- Datum (mm): connector axis at the insert's front face when open; X across, Y up, Z toward wires. Mouth at Z−15.
- The insert slides 3 mm home inside a sealed male connector and blocks six lances that hold the terminals.
- Shroud inside: 32.0×22.6, R5.3. Stop faces Z4.2; floor Z18.
- Blades, 0.8 thick: 1.5 wide at (±2.9, 7.1), 2.8 at (±10.4, 5.9), 6.3 at (±6.6, −4.5).
- Lances in that order: 1.5, 2.0, 3.8 wide; noses Z8.1, 8.6, 9.6; free space behind them Y3.05–4.1, 1.65–2.7, −1.2–−0.15. A 1 mm pick must reach each nose.
- Guide space between sleeves: X±7.9, Y0.7–2.2.
- Catches reach down to Y−7.3: square-backed at X±7.6, Z13.2; 55°-backed at X±5.6, Z15.6.
- Thumb closes it, 60 N at most; pliers reopen it. A crooked plug pushes 30 N sideways at the mouth.
- −40 to +125 °C. 500,000 a year.

Everything here follows from a 3 mm stroke. A 1.2 mm plate fills the shroud with 0.2 mm to spare all round. Its six fingers, 0.8 mm thick, end 0.6 mm short of the lances when open and slide behind them when home.

Two arms, 12 mm long and 7 mm wide, snap over the catches with a 0.75 mm bite. Tapered from 1.6 mm at the root, they strain about 1.05%. I choose PBT-GF30 for stiffness at 125 °C. It makes closing firm: about 50 N estimated, and over 60 N if friction is high, so this needs a test.

A T-shaped rib reaches 14.9 mm forward to fend off a crooked plug; 30 N at its tip gives 30 × 14.9 / (1.1 × 7.8² / 6) = 40 MPa at its root. Pliers grip its web. A tongue in the guide space keeps the plate square.

The barbs sit behind the two large blade windows, so a two-plate injection mould forms them without slides. Smaller windows let the pick through.

The model, in CadQuery:

```python
"""TPA."""

from math import radians, tan
import cadquery as cq

DRAFT = 0.5  # degrees, on the T, tongue, fingers and arms, and on the housing's inside faces
SLOPE = tan(radians(DRAFT))
WALL, EDGE_R, BREAK_R, PLAY = 1.5, 0.5, 0.3, 0.1
FIT = 0.25  # whole clearance of the sliding fits
WIDTH = 35.3
HEIGHT = 25.9
CORNER_R = 7


class Cavity:
    def __init__(self, x, y, tower_d, end, bore_d, blade_w, channel_w, channel_h, box_length, lance_w, slit, turn):
        self.x, self.y, self.turn = x, y, turn
        self.tower_d, self.end, self.bore_d = tower_d, end, bore_d
        self.blade_w, self.channel_w, self.channel_h = blade_w, channel_w, channel_h
        self.box_length, self.lance_w, self.slit = box_length, lance_w, slit


SIGNAL = Cavity(2.9, 6.4, 7.2, 46.1, 4.4, 1.5, 3.2, 2.6, 4.5, 1.5, 0.3, 0)
MEDIUM = Cavity(10.4, 5.2, 8.8, 48.2, 5.4, 2.8, 4.1, 3, 5, 2, 0.4, 0)
POWER = Cavity(6.6, -3.8, 12, 54.5, 8.5, 6.3, 7.4, 3.2, 6, 3.8, 0.5, 180)
CAVITIES = (SIGNAL, MEDIUM, POWER)
BLADE_T, BLADE_Y, BLADE_PLAY, BLADE_LEAD, BOX_PLAY = 0.8, 0.7, 0.3, 0.4, 0.4
PRESET_Z, PLATE_T, PLATE_R = 15, 1.2, 0.2
TEE_LENGTH, TEE_W, TEE_T, TEE_Y, TEE_FOOT, TEE_R = 14.9, 7.8, 1.1, -0.8, -7.9, 0.4
WINDOW_X, WINDOW_Y, WINDOW_R = (2, 12.3), (-7.6, -2), 1.3  # inner and outer edges, lower and upper edges, corner radius
TRAVEL, PLATE_PLAY, RIM_T, RIM_H = 3, 0.2, 1.1, 1.6
BLOCK_Z, BLOCK_WALL, FRONT_WALL = PRESET_Z + PLATE_T + TRAVEL, 0.85, 1
LANCE_LENGTH = 11.5
LANCE_T = 1
NOSE_LENGTH = 2
FINGER_T, FINGER_CLEAR = 0.8, 0.6
STOP_Z = BLOCK_Z + FRONT_WALL
LANCE_ROOM = LANCE_T + FINGER_T + FIT
SLEEVE_DEPTH = LANCE_ROOM + BLOCK_WALL
TONGUE_LENGTH, STEM_T, STEM_FOOT = 13, 1.1, -10.6
TONGUE_Y = (POWER.y + POWER.channel_h / 2 + SLEEVE_DEPTH + FIT / 2, SIGNAL.y - SIGNAL.channel_h / 2 - SLEEVE_DEPTH - FIT / 2)
ARM_W, ARM_LENGTH, ARM_ROOT_T, ARM_TIP_T = 7, 12, 1.6, 1.1
BARB_HEIGHT = 1.05
BARB_CREST = 0.5
LEAD_ANGLE = 45
ARM_X = sum(WINDOW_X) / 2
BARB_Z = PRESET_Z + PLATE_T + ARM_LENGTH


def across(heights, width, z=0):
    """Draws a rectangle of that width from one height to another."""
    return cq.Workplane("XY", origin=(0, sum(heights) / 2, z)).rect(width, heights[1] - heights[0])


def rounded(width, height, radius, thickness, origin=(0, 0, 0)):
    """A plate with rounded corners, standing on its origin."""
    return cq.Workplane("XY", origin=origin).rect(width, height).extrude(thickness).edges("|Z").fillet(radius)


def places(cavity):
    return [cq.Location((side * cavity.x, cavity.y, 0), (0, 0, 1), cavity.turn) for side in (1, -1)]


def tooth_z(cavity):
    return STOP_Z + cavity.box_length + BOX_PLAY


def root_z(cavity):
    return tooth_z(cavity) + LANCE_LENGTH


def gap_width(cavity, z=BLOCK_Z):
    """Across a lance and the slits beside it. With their draft, the lance is widest and the slits are narrowest at its root."""
    return cavity.lance_w + 2 * (cavity.slit + (NOSE_LENGTH + LANCE_LENGTH + root_z(cavity) - z) * SLOPE)


def sleeve_width(cavity):
    return gap_width(cavity) + 2 * BLOCK_WALL


def shroud_inside(z):
    """Width, height and corner radius of the sealing land at that depth."""
    inset = WALL + z * SLOPE
    return WIDTH - 2 * inset, HEIGHT - 2 * inset, CORNER_R - inset


def blade_slot(cavity, front, back):
    """A closed slot for the blade through a wall, with a lead-in on the side of the wires."""
    slot_w, slot_h = cavity.blade_w + BLADE_PLAY, BLADE_T + BLADE_PLAY
    lead = (
        cq.Workplane("XY", origin=(0, BLADE_Y, back - BLADE_LEAD))
        .rect(slot_w, slot_h)
        .workplane(offset=BLADE_LEAD)
        .rect(slot_w + 2 * BLADE_LEAD, slot_h + 2 * BLADE_LEAD)
        .loft(ruled=True)
    )
    return (
        cq.Workplane("XY", origin=(0, BLADE_Y, front))
        .rect(slot_w, slot_h)
        .extrude(back - front - BLADE_LEAD)
        .union(lead)
    )


def finger(cavity):
    """Stops short of its lance at pre-set and fills the gap behind the tooth when locked."""
    back = -cavity.channel_h / 2 - LANCE_T - FIT / 2
    length = tooth_z(cavity) - NOSE_LENGTH - FINGER_CLEAR - PRESET_Z - PLATE_T
    spread = length * SLOPE  # the section is true at the tip
    return (
        across((back - FINGER_T - spread, back + spread), cavity.lance_w + 2 * PLAY + 2 * spread, PLATE_T)
        .extrude(length, taper=DRAFT)
        .faces(">Z")
        .edges()
        .chamfer(2 * PLAY)
    )


def snap_arm():
    """Rooted along the lower edge of a large window, which leaves its barb free to mould."""
    low, barb_z = WINDOW_Y[0], BARB_Z - PRESET_Z
    tip = barb_z + BARB_CREST + BARB_HEIGHT / tan(radians(LEAD_ANGLE))
    root_w = ARM_W + 2 * (tip - PLATE_T) * SLOPE
    sides = (
        cq.Workplane("XZ")
        .polyline([(-root_w / 2, PLATE_T), (root_w / 2, PLATE_T), (ARM_W / 2, tip), (-ARM_W / 2, tip)])
        .close()
        .extrude(HEIGHT / 2, both=True)
    )
    return (
        cq.Workplane("ZY")
        .polyline([(PLATE_T, low), (barb_z, low + ARM_LENGTH * SLOPE), (barb_z, low + BARB_HEIGHT), (barb_z + BARB_CREST, low + BARB_HEIGHT),
                   (tip, low), (tip, low - ARM_TIP_T), (PLATE_T, low - ARM_ROOT_T)])
        .close()
        .extrude(ARM_W, both=True)
        .intersect(sides)
    )


width, height, radius = shroud_inside(BLOCK_Z)
plate_w, plate_h, plate_r = width - 2 * PLATE_PLAY, height - 2 * PLATE_PLAY, radius - PLATE_PLAY

# keeps a tilted plug off the blades; pliers on its web draw the TPA back for service
tee_low, tee_high = TEE_Y - TEE_T / 2, TEE_Y + TEE_T / 2
tee_outline = (
    cq.Sketch()
    .polygon([
        (-TEE_T / 2, TEE_FOOT), (TEE_T / 2, TEE_FOOT), (TEE_T / 2, tee_low), (TEE_W / 2, tee_low), (TEE_W / 2, tee_high),
        (-TEE_W / 2, tee_high), (-TEE_W / 2, tee_low), (-TEE_T / 2, tee_low), (-TEE_T / 2, TEE_FOOT),
    ])
    .vertices()
    .fillet(EDGE_R)
)
tee = cq.Workplane("XY", origin=(0, 0, -TEE_LENGTH)).placeSketch(tee_outline).extrude(TEE_LENGTH, taper=-DRAFT)

# its bar guides the TPA and its stem stiffens the plate between the arms
stem = across((STEM_FOOT, sum(TONGUE_Y) / 2), STEM_T, PLATE_T).extrude(TONGUE_LENGTH, taper=DRAFT)
tongue = (
    across(TONGUE_Y, 2 * MEDIUM.x - sleeve_width(MEDIUM) - FIT, PLATE_T)
    .extrude(TONGUE_LENGTH, taper=DRAFT)
    .union(stem)
    .faces(">Z")
    .edges()
    .chamfer(2 * PLAY)
)

tpa = rounded(plate_w, plate_h, plate_r, PLATE_T).faces("<Z").edges().fillet(PLATE_R)
tpa = tpa.union(tee)
tpa = tpa.edges(cq.selectors.BoxSelector((-TEE_W, TEE_FOOT - 1, -PLAY), (TEE_W, 1, PLAY))).fillet(TEE_R)
tpa = tpa.faces("<Z").edges().fillet(TEE_R)

for side in (1, -1):
    tpa = tpa.cut(
        rounded(WINDOW_X[1] - WINDOW_X[0], WINDOW_Y[1] - WINDOW_Y[0], WINDOW_R, PLATE_T, (side * ARM_X, sum(WINDOW_Y) / 2, 0))
    )
for c in CAVITIES:  # a window in line with each lance's nose, for the release pick
    pick = across((-c.channel_h / 2 - LANCE_T, -c.channel_h / 2 + BREAK_R), c.lance_w).extrude(PLATE_T)
    for place in places(c):
        tpa = tpa.cut(pick.val().moved(place))
for c in (SIGNAL, MEDIUM):
    for place in places(c):
        tpa = tpa.cut(blade_slot(c, 0, PLATE_T).val().moved(place))

tpa = tpa.union(tongue)
for c in CAVITIES:
    for place in places(c):
        tpa = tpa.union(finger(c).val().moved(place))
for side in (1, -1):
    tpa = tpa.union(snap_arm().translate((side * ARM_X, 0, 0)))
root_y = WINDOW_Y[0] - ARM_ROOT_T
tpa = tpa.edges("|X").filter(lambda e: abs(e.Center().y - root_y) < PLAY).fillet(EDGE_R)

# a rim keeps the arms' roots from twisting
rim = (
    rounded(plate_w, plate_h, plate_r, RIM_H, (0, 0, PLATE_T))
    .cut(rounded(plate_w - 2 * RIM_T, plate_h - 2 * RIM_T, plate_r - RIM_T, RIM_H, (0, 0, PLATE_T)))
    .cut(across((0, HEIGHT), WIDTH, PLATE_T).extrude(RIM_H))
)
tpa = tpa.union(rim)

result = tpa
```
